A small rotary axis needs a shaft to carry its 50 mm lathe chuck, 300 a year. Measured back from the face on which the chuck seats, a 6001 bearing lies at 8 to 16 mm and a 6000 at 50 to 58. A 3 mm ring and an M10 x 1 self-locking nut, 11.4 high, follow and draw the bearings together. A gear wheel with a 12 mm bore sits between them, its M4 set screw at 27.75 mm. The chuck has an M14 x 1 thread 11 mm deep, and is tightened with 10 N m. Cutting and the work's weight put 40 N sideways up to 60 mm ahead of the seating face, and the drive gives 1.25 N m.

At the first bearing the moment is 40 x 72 = 2,880 N mm, or 17 N/mm² in a 12 mm shaft. Tightening the chuck twists the 12.5 mm thread relief with 26 N/mm². C45 bar takes both easily. I turn it, and blacken it against rust.

Everything behind the chuck slides on from the tail, so the diameters only step down. Each bearing seat is 0.01 mm over size, and the length that its bearing passes first is 0.02 under. The step to 10 mm comes 1 mm before the rear bearing, so that the nut can draw it up without bottoming.

In front, a 27 mm flange gives the chuck a square seat. A 16 mm shoulder behind it touches only the bearing's inner ring. The nose is 10 mm long, 1 less than the chuck's thread. A flat 0.5 mm deep and 8 long takes the wheel's set screw.

With a round flange, the shaft couldn't be held against the 10 N m that tightens the chuck, nor against the self-locking nut. So the flange has two flats, 24 mm across, for a thin spanner, which has 8 mm of room between the chuck and the first bearing. Each flat is 12.4 mm long, so 10 N m presses on its ends with some 10,000 / 12.4 = 810 N, which C45 takes easily.

The model, in CadQuery:

```python
"""Work shaft."""

import cadquery as cq

PLATE = 15  # rigid PVC sheet of the frame
LEAD_IN = 0.5
FLAT_DEPTH = 0.5
HEAD_GAP = 20
HEAD_CHEEKS_X = (79.5, 79.5 + PLATE + HEAD_GAP)
HEAD_OUTSIDE_X = HEAD_CHEEKS_X[1] + PLATE
GEAR_X = 103
WHEEL_HUB_L = 7.5
NOSE_BEARING = dict(bore=12, d=28)
TAIL_BEARING = dict(bore=10, d=26)
BEARING_W = 8
WHEEL_BORE = NOSE_BEARING["bore"]
SEAT_OVER, JOURNAL_UNDER, DRAW_UP = 0.01, 0.02, 1
NOSE_D = 14
NOSE_L = 10
RELIEF_D, RELIEF_W = 12.5, 2
SHAFT_FLANGE_D, SHAFT_FLANGE_T, SHOULDER_D, SHOULDER_L = 27, 4, 16, 4
SPANNER_FLATS = 24  # across the flange: they hold the shaft while chuck and nut are tightened
SHAFT_SPACER_L = 3
SHAFT_THREAD_L = 13
SHAFT_FLAT_L = 8
CHUCK_BACK_X = HEAD_CHEEKS_X[0] - SHOULDER_L - SHAFT_FLANGE_T
SHAFT_L = HEAD_OUTSIDE_X + SHAFT_SPACER_L + SHAFT_THREAD_L - CHUCK_BACK_X  # behind the chuck

WHEEL_SET_X = GEAR_X - WHEEL_HUB_L / 2


def work_shaft_profile():
    """(radius, z) from the nose to the tail; z = 0 is the face that the chuck seats on."""
    nose, shoulder, c = NOSE_D / 2, SHAFT_FLANGE_T + SHOULDER_L, 0.8
    corners = [(nose - c, -NOSE_L), (nose, c - NOSE_L), (nose, -RELIEF_W), (RELIEF_D / 2, -RELIEF_W), (RELIEF_D / 2, 0), (SHAFT_FLANGE_D / 2, 0),
               (SHAFT_FLANGE_D / 2, SHAFT_FLANGE_T), (SHOULDER_D / 2, SHAFT_FLANGE_T), (SHOULDER_D / 2, shoulder)]
    tail_seat_end = HEAD_OUTSIDE_X - CHUCK_BACK_X
    step = tail_seat_end - BEARING_W - DRAW_UP
    # Each bearing's seat, and the thinner length that it passes on its way there
    for bearing, start, seat_end, end, edge in ((NOSE_BEARING, shoulder, shoulder + BEARING_W, step, LEAD_IN), (TAIL_BEARING, step, tail_seat_end, SHAFT_L, c)):
        tight, free = (bearing["bore"] + SEAT_OVER) / 2, (bearing["bore"] - JOURNAL_UNDER) / 2
        corners += [(tight, start), (tight, seat_end), (free, seat_end + LEAD_IN), (free, end - edge), (free - edge, end)]
    return corners


wheel_flat = (
    cq.Workplane("XY", origin=(WHEEL_BORE / 2 - FLAT_DEPTH, 0, WHEEL_SET_X - CHUCK_BACK_X))
    .box(WHEEL_BORE, WHEEL_BORE, SHAFT_FLAT_L, centered=(False, True, True))
)
spanner_flats = (
    cq.Workplane("XY")
    .pushPoints([(s * (SPANNER_FLATS + SHAFT_FLANGE_D) / 2, 0) for s in (-1, 1)])
    .box(SHAFT_FLANGE_D, SHAFT_FLANGE_D, SHAFT_FLANGE_T, centered=(True, True, False))
)

shaft = (
    cq.Workplane("XZ")
    .polyline([(0, -NOSE_L), *work_shaft_profile(), (0, SHAFT_L)])
    .close()
    .revolve(360, (0, 0, 0), (0, 1, 0))
    .cut(wheel_flat)
    .cut(spanner_flats)
)

result = shaft
```
